- Pushes a hinged plate of a hand-worked food former up from a crank, and pulls it down again.
- Datum: centre of the 12 mm crank shaft; y rearward, z up.
- It serves two places. Crank pin and plate pin, first place: open (19.3, 9.5) and (-24, 36.5), closed (-7.8, 20) and (-39.5, 60). Second: open (19.7, -14.3) and (15, 36.5), closed (15.9, 18.3) and (21.5, 69).
- Pins are 5 mm. At each runs a flanged polymer bush: 6 outside, body 3 long, flange 10 across and 0.5 thick.
- It moves through a slot 5 wide in a cover.
- Push: up to 73 N.
- Runs wet, without grease.
- 800 a year.

In both places the pins are 51 mm apart, open and closed, so one link serves all. A straight bar works: its nearest edge stays more than 8 mm from the shaft, and no bend or offset is needed.

I cut it by laser from 3 mm stainless 304 and ream the eyes. The 3 mm matches the bush's body, so the bush sits flush behind and only its flange stands out. It also leaves 1 mm on each side in the 5 mm slot.

The bar is 7 mm wide. 73 N over 7 x 3 mm is 3.5 MPa, so strength doesn't set the width.

The eyes are 10 mm across, as wide as the bush's flange, with 2 mm of wall round the 6 mm hole. Radii of 3 mm join them to the bar. The holes have a small chamfer on both sides, so the bushes start straight when pressed in.

The part in build123d (millimetres):

```python
"""Lifting link. Origin: the centre of one eye, on a face of the sheet, not the brief's shaft; X runs to the other eye, Z through the thickness."""

from build123d import *

THICK = 3  # the sheet, and the radii between eyes and bar
EYE_R = 5
JOURNAL_HOLE = 6
LEAD_IN = 0.3
LINK_L, LINK_W = 51, 7  # in the second place the link ends well short of its dead point, which keeps down what a hard pull puts on the plate


def rims(part, *sizes):
    """The edges of the holes of these diameters."""
    return part.edges().filter_by(GeomType.CIRCLE).filter_by(lambda e: e.is_closed and any(abs(2 * e.radius - d) < 0.001 for d in sizes))


with BuildPart() as link:
    with BuildSketch() as sketch:
        Rectangle(LINK_L, LINK_W, align=(Align.MIN, Align.CENTER))
        with Locations((0, 0), (LINK_L, 0)):
            Circle(EYE_R)
        fillet(sketch.vertices().filter_by(lambda v: abs(v.Y) > 1), THICK)
        with Locations((0, 0), (LINK_L, 0)):
            Circle(JOURNAL_HOLE / 2, mode=Mode.SUBTRACT)
    extrude(amount=THICK)
    chamfer(rims(link, JOURNAL_HOLE), LEAD_IN)

result = link.part
```
